You're designing the rear half of a toy robot's left forearm and hand. Zero is the shoulder's centre in the seam, x outward, z up.

The front half brings two 4.2 mm bosses for 2.3 x 6 screws put in from behind. One at (21, -13) ends 3.1 behind the seam, the other at (27.5, -36.5) ends 1 behind. The first passes through the upper arm's web, 4.2 thick and centred on the seam. The upper arm's hood, an arch 16.4 wide and 14.8 high, slopes down at 37° and ends 20.5 from zero.

The fingers hang from a level plate, 14.8 across the seam and 2.2 thick, underside at z = -49.4, x = 20.5 to 30.7. They must be trapped. The three fingers are 12.9 across the seam in all and lean 36° inward.

The torso's side reaches x = 0 and the hip x = 8.5. The shoulder turns in two bearings, 12.8 over their outer edges, with 0.15 of play all round. Stay within x = 43. A child may pull the hand with 90 N. 100,000 a year.

This half closes the arm, so everything it traps must lie in the seam. I mould it in ABS with a 1.6 mm wall, as a swollen forearm running into a rounded hand. It reaches x = 35 and 13.5 mm behind the seam.

At each screw a tube meets the front boss. The first starts 2.1 mm behind the seam, so it closes on the web's rear face. A socket 1 mm deep takes each boss's end and locates the halves. With half of the 90 N pull on the first socket, the bearing stress is 45 / (4.2 x 1) = 11 MPa. The screw heads sit in 4.9 mm wells on 1.3 mm floors.

The edge is cut away for the hood with 0.1 mm of clearance at its sides and at least 0.2 mm at its end. In the hand a block with a pocket holds the fingers' plate, and an opening below lets the fingers out. Half of a tapered thumb, 10.5 mm long, is moulded on. It leans 15° inward and reaches x = 10.9, which misses the hip by 2.4 mm. The arm's weight takes up the shoulder's play and tips the thumb inward by 52 x 0.3 / 12.8 = 1.2 mm, so 1.2 mm is left when the arm hangs right down. A lean of 30° would miss the hip by only 0.1 mm, and the thumb would rub. The front half carries the other half of the thumb, so I ask its designer for the same 15°.

The model, in CadQuery:

```python
"""Left forearm rear."""

import math
import cadquery as cq

FAR = 70  # beyond every skin
LIMB_WALL = 1.6
RIB = 1.3
DRAFT, SKIN_DRAFT = 0.6, 1.5
SNUG = 0.1  # each side of a trapped piece
CLEAR, BOSS, WELL, FLOOR = 2.5, 4.2, 4.9, 1.3
WELL_WALL, SPIGOT = 1.15, 1  # a boss enters its well's tube, which locates the halves
UPPER_SLOPE, UPPER_TOP, UPPER_HALF, UPPER_END = 37, 10.8, 7.2, 20.6  # the upper arm points this far below level
WEB_T = 4.2
WEB_HALF = 4
# rows of z, least x, greatest x, depth and power; then the depth and power of each domed end
FOREARM = (((-24, 7, 34.7, 13, 2.4), (-19, 5.3, 34, 13.5, 2.3), (-14, 6, 32, 13, 2.2), (-10, 9.3, 29.5, 11.5, 2.1), (-6, 15, 26.5, 7.5, 2)), (7, 3), (2.8, 1.7))
HAND = (((-48, 14.5, 34, 11, 2.6), (-43, 11.5, 35, 11.5, 2.5), (-38, 11, 35, 11.5, 2.4), (-32, 14, 33, 10.5, 2.3), (-26, 16, 30, 8, 2.2)), (5, 3.2), (4, 2))
ARM_SCREWS = [((21, -13), WEB_T / 2), ((27.5, -36.5), 0)]  # x and z; y of the end of the well's tube
THUMB_ROOT, THUMB_LEAN, THUMB = (14.3, -43), 15, (5, 1.8, 10.5)  # root, tip, length; at a lean of 30 it would rub on the hip
FINGER_ROOT, FINGER_LEAN, FINGER_PITCH = (26, -49.4), 36, 4.6
FINGER = (5.8, 3.7)
FINGER_PLATE = (8.6, 14.8, 2.2)


def tan(degrees):
    return math.tan(math.radians(degrees))


def polar(r, degrees):
    return r * math.cos(math.radians(degrees)), r * math.sin(math.radians(degrees))


def cone(at, d, y0, y1, draft=0.0):
    """A round post or hole, d across at y0, that widens by draft toward y1."""
    foot, way, high = cq.Vector(at[0], y0, at[1]), cq.Vector(0, 1, 0), y1 - y0
    if draft:
        return cq.Solid.makeCone(d / 2, d / 2 + high * tan(draft), high, foot, way)
    return cq.Solid.makeCylinder(d / 2, high, foot, way)


def slab(xs, zs, y0, y1, draft):
    """A rectangular rib or pocket between xs and between zs at y0, that widens by draft toward y1."""
    high = abs(y1 - y0)
    grow = max(high * tan(draft), 0)
    wide, narrow = (y1, y0) if draft > 0 else (y0, y1)
    plane = cq.Plane((sum(xs) / 2, wide, sum(zs) / 2), (1, 0, 0), (0, narrow - wide, 0))
    return cq.Workplane(plane).rect(xs[1] - xs[0] + 2 * grow, zs[1] - zs[0] + 2 * grow).extrude(high, taper=abs(draft))


def running(steps):
    """The distance run at the start and after each step."""
    run = [0]
    for step in steps:
        run.append(run[-1] + step)
    return run


def step_at(run, s):
    """The step in which distance s falls."""
    return max(k for k in range(len(run) - 1) if run[k] <= s)


def profile_of(form):
    """A form's rows with its domed ends, closely spaced on curves that never overshoot them."""
    def domed(row, depth, power):
        v, u0, u1, low, n = row
        u = (u0 + u1) / 2
        return [(v + depth * (1 - f ** power) ** (1 / power), u + (u0 - u) * f, u + (u1 - u) * f, low * f, n) for f in (0.99, 0.96, 0.9, 0.8, 0.7, 0.6, 0.5, 0.4, 0.3, 0.2)]

    rows, start, end = form
    rows = [*domed(rows[0], -start[0], start[1])[::-1], *rows, *domed(rows[-1], *end)]
    steps = [math.hypot(b[0] - a[0], max(abs(q - p) for p, q in zip(a[1:4], b[1:4]))) for a, b in zip(rows, rows[1:])]
    rates = [[(q - p) / h for p, q in zip(a, b)] for a, b, h in zip(rows, rows[1:], steps)]
    slopes = [rates[0], *([2 * p * q / (p + q) if p * q > 0 else 0 for p, q in zip(a, b)] for a, b in zip(rates, rates[1:])), rates[-1]]
    run, out = running(steps), []
    for i in range(601):
        s = run[-1] * i / 600
        k = step_at(run, s)
        t, h = (s - run[k]) / steps[k], steps[k]
        out.append([(1 + 2 * t) * (1 - t) ** 2 * a + t * (1 - t) ** 2 * h * p + t * t * (3 - 2 * t) * b + t * t * (t - 1) * h * q for a, b, p, q in zip(rows[k], rows[k + 1], slopes[k], slopes[k + 1])])
    return out


def section(row, sunk, slope, tilt):
    """Half a cross-section. It starts sunk under the parting and leans in by slope, the draft; tilt is the draft of an end face."""
    v, u0, u1, low, n = row
    crest = (u0 + u1) / 2
    high = low + sunk
    lean = min(slope * high, 0.3 * (crest - u0))
    fine = []
    for k in range(201):
        reach = u1 - crest if k <= 100 else u0 - crest
        across, rise = (abs(round(c, 9)) ** (2 / n) for c in polar(1, 0.9 * k))
        fine.append(cq.Vector(crest + (reach - math.copysign(lean * rise, reach)) * across, high * rise - sunk, v + tilt * high * rise))
    run = running((b - a).Length for a, b in zip(fine, fine[1:]))
    points = [fine[0]]
    for k in range(1, 14):
        s = run[-1] * k / 14
        i = step_at(run, s)
        points.append(fine[i] + (fine[i + 1] - fine[i]) * ((s - run[i]) / (run[i + 1] - run[i])))
    points.append(fine[-1])
    ways = [cq.Vector(-lean, way * high, way * tilt * high).normalized() * (run[-1] / 14) for way in (1, -1)]
    curve = cq.Edge.makeSpline(points, tangents=ways, parameters=list(range(15)), scale=False)
    return cq.Wire.assembleEdges([curve, cq.Edge.makeLine(fine[-1], fine[0])])


def skin(form, inset=0.0):
    """The rear half of a form, inset deep under its surface. It reaches a little past the parting."""
    fine = profile_of(form)
    first, last = fine[0][0], fine[-1][0]
    rows = []
    for row in fine[::20]:
        v = row[0] + inset * (first + last - 2 * row[0]) / (last - first)
        near = [(r, math.sqrt(max(inset ** 2 - (r[0] - v) ** 2, 0))) for r in fine if abs(r[0] - v) <= inset + 1e-6]
        rows.append((v, max(r[1] + t for r, t in near), min(r[2] - t for r, t in near), min(r[3] - t for r, t in near), row[4]))
    pairs = zip([rows[0], *rows], [*rows[1:], rows[-1]])
    steep = [min(math.hypot(1, max(abs(b[1] - a[1]), abs(b[2] - a[2])) / (b[0] - a[0])), 4) for a, b in pairs]
    tilts = [tan(1), *[0] * (len(rows) - 2), -tan(1)]
    return cq.Solid.makeLoft([section(row, 0.4 + inset / 4, tan(SKIN_DRAFT) * s, tilt) for row, s, tilt in zip(rows, steep, tilts)])


def arm_body(inset=0.0):
    return [skin(FOREARM, inset), skin(HAND, inset)]


def crown_radius(r, high):
    return (r * r + high * high) / (2 * high)


def make_thumb():
    root, tip, length = THUMB
    crown = crown_radius(tip / 2, 0.7)
    x, z = polar(crown, 60)
    return (
        cq.Workplane("XZ")
        .lineTo(root / 2, 0)
        .lineTo(tip / 2, length - 0.7)
        .threePointArc((x, length - crown + z), (0, length))
        .close()
        .revolve(360, (0, 0, 0), (0, 1, 0))
        .rotate((0, 0, 0), (0, 0, 1), -90)
        .rotate((0, 0, 0), (0, 1, 0), 180 + THUMB_LEAN)
        .translate((THUMB_ROOT[0], 0, THUMB_ROOT[1]))
    )


def upper_arm_opening():
    """Where the upper arm passes the forearm's seam: an arch, open below, along the upper arm."""
    start, end = 4, UPPER_END + SNUG
    above = cq.Workplane("XY", origin=(0, 0, -WEB_HALF - SNUG)).box(60, 30, 30, centered=(True, True, False))
    return (
        cq.Workplane("YZ", origin=(start, 0, -WEB_HALF - 1))
        .ellipse(UPPER_HALF + SNUG + 1, UPPER_TOP + 1 + WEB_HALF + 1 + SNUG)
        .extrude(end - start)
        .intersect(above)
        .rotate((0, 0, 0), (0, 1, 0), UPPER_SLOPE)
    )


def make_left_forearm_rear():
    (x, z), (long, wide, thick) = FINGER_ROOT, FINGER_PLATE
    rear = cq.Workplane("XY").box(600, 300, 600, centered=(True, False, True))

    forearm, hand = arm_body()
    half = cq.Workplane(obj=forearm).union(hand).union(make_thumb())
    for hollow in arm_body(LIMB_WALL):
        half = half.cut(hollow)
    half = half.intersect(rear)

    # ribs and posts, cut off where they leave the middle of the wall
    outside = rear.val().cut(*arm_body(LIMB_WALL / 2))
    keeper = slab((x - 7, x + 7), (z - SNUG - RIB, z + thick + SNUG + RIB), 0, 15, DRAFT)  # round the fingers' plate
    half = half.union(keeper.cut(outside))
    for at, level in ARM_SCREWS:
        tube = cq.Workplane(obj=cone(at, WELL + 2 * WELL_WALL, level, FAR, DRAFT))
        half = half.union(tube.cut(outside))

    # where the upper arm and the fingers pass the seam
    reach = FINGER_PITCH + FINGER[1] / 2 + SNUG
    half = half.cut(upper_arm_opening())
    half = half.cut(slab((x - 7.7, x + 2.7), (z - 8, z + 0.5), 0, reach, -DRAFT))
    half = half.cut(slab((x - long / 2 - 1.2 - SNUG, x + long / 2 - 1.2 + thick * tan(FINGER_LEAN) + SNUG), (z - SNUG / 2, z + thick + SNUG / 2), wide / 2 + SNUG, -1, DRAFT))

    # a well, its screw's hole and the socket that takes the boss
    for at, level in ARM_SCREWS:
        seat = level + SPIGOT + FLOOR
        half = (
            half.cut(cone(at, WELL, seat, FAR, DRAFT))
            .cut(cone(at, CLEAR, level, seat + 1))
            .cut(cone(at, BOSS + 2 * SNUG, level - 1, level + SPIGOT))
        )
    return half


result = make_left_forearm_rear()
```
